The driven wheel of a small robot bicycle is locked to this shaft, which turns with it. Datum: the wheel's mid-plane.

- Two ball bearings of 5 mm bore, from 15 to 20 mm on each side.
- Left: a 1 mm ring against the bearing, then a belt pulley from 21 to 34.5 mm, of 5 mm bore, with two M3 set screws at right angles at 23.75 mm.
- Right: a coupling in the wheel, of 5 mm bore, with an M3 set screw at 12.3 mm.
- The shaft goes in by hand from the right, through bearings and coupling, and must come out again for repairs. It must not wander to the left.
- Loads: 105 N on the wheel when it backs into a wall; belt pull 29 N at 30 mm left; torque 0.15 N m.
- Handled often, indoors.
- Yearly need: 300.

A plain shaft, 57 mm long, does the job. The wall knock bends it between bearings 35 mm apart: 105 × 35 / 4 = 919 N mm, or 75 MPa at 5 mm diameter. Stainless 303 yields near 240 MPa, turns easily and needs no coating, which would spoil the fit.

It is turned and then ground to 4.99 mm, so that it slides through both bearings by hand with little play.

Two flats, 4.5 mm long and 0.5 mm deep, face the same way under the set screws of pulley and coupling. They carry the torque and keep burrs below the surface; only the pulley's second screw leaves one to file off before the shaft pulls out.

On the right, a groove 0.7 mm wide and 3.2 mm across its root takes a clip just outside the bearing. It stops the shaft from moving left. The groove lies beyond the bearing, where no bending reaches it.

The part in OpenSCAD (millimetres):

```openscad
// Rear axle. Its origin is the wheel's centre, and the pulley sits at +z.

$fn = 96;

eps = 0.01;
LEAD_IN = 0.3;
WHEEL_W = 20;
SHAFT_D = 4.99;
SHAFT_FLAT = 0.5;
BEARING_FLANGE_T = 1;
RING_T = 1;
FRAME_W = 38;
OUTER_Y = FRAME_W / 2;
FLANGE_T = 1;
AXLE_PULLEY_HUB_L = 4.5;
AXLE_PULLEY_GAP = 7;
DRIVE_PULLEY_Y = -(OUTER_Y + BEARING_FLANGE_T + RING_T);
SCREW_HEIGHT = (AXLE_PULLEY_HUB_L + FLANGE_T) / 2;

AXLE_L = 57;
AXLE_FLAT_L = 4.5;
CLIP_GROOVE_D = 3.2;
CLIP_GROOVE_W = 0.7;
AXLE_END = -DRIVE_PULLEY_Y + AXLE_PULLEY_HUB_L + AXLE_PULLEY_GAP + 2 * FLANGE_T;
CLIP_Y = OUTER_Y + BEARING_FLANGE_T;
COUPLING_BOSS_L = 4.6;
COUPLING_SCREW_AT = WHEEL_W / 2 + COUPLING_BOSS_L / 2;
AXLE_FLATS = [-DRIVE_PULLEY_Y + SCREW_HEIGHT, -COUPLING_SCREW_AT];

// A rod from z = 0 up, with both ends chamfered.
module chamfered_rod(radius, length, lead_in) {
    rotate_extrude()
        polygon([
            [0, 0],
            [radius - lead_in, 0],
            [radius, lead_in],
            [radius, length - lead_in],
            [radius - lead_in, length],
            [0, length]
        ]);
}

// The cutter of a flat for a set screw, facing +x.
module shaft_flat(radius, depth, middle, length) {
    translate([radius, 0, middle])
        cube([2 * depth, 2 * radius, length], center = true);
}

module clip_groove() {
    translate([0, 0, -CLIP_Y - CLIP_GROOVE_W])
        difference() {
            cylinder(r = SHAFT_D, h = CLIP_GROOVE_W);
            translate([0, 0, -eps])
                cylinder(d = CLIP_GROOVE_D, h = CLIP_GROOVE_W + 2 * eps);
        }
}

module axle() {
    difference() {
        translate([0, 0, AXLE_END - AXLE_L])
            chamfered_rod(SHAFT_D / 2, AXLE_L, LEAD_IN);
        clip_groove();  // DIN 6799 clip
        for (middle = AXLE_FLATS)
            shaft_flat(SHAFT_D / 2, SHAFT_FLAT, middle, AXLE_FLAT_L);
    }
}

axle();
```
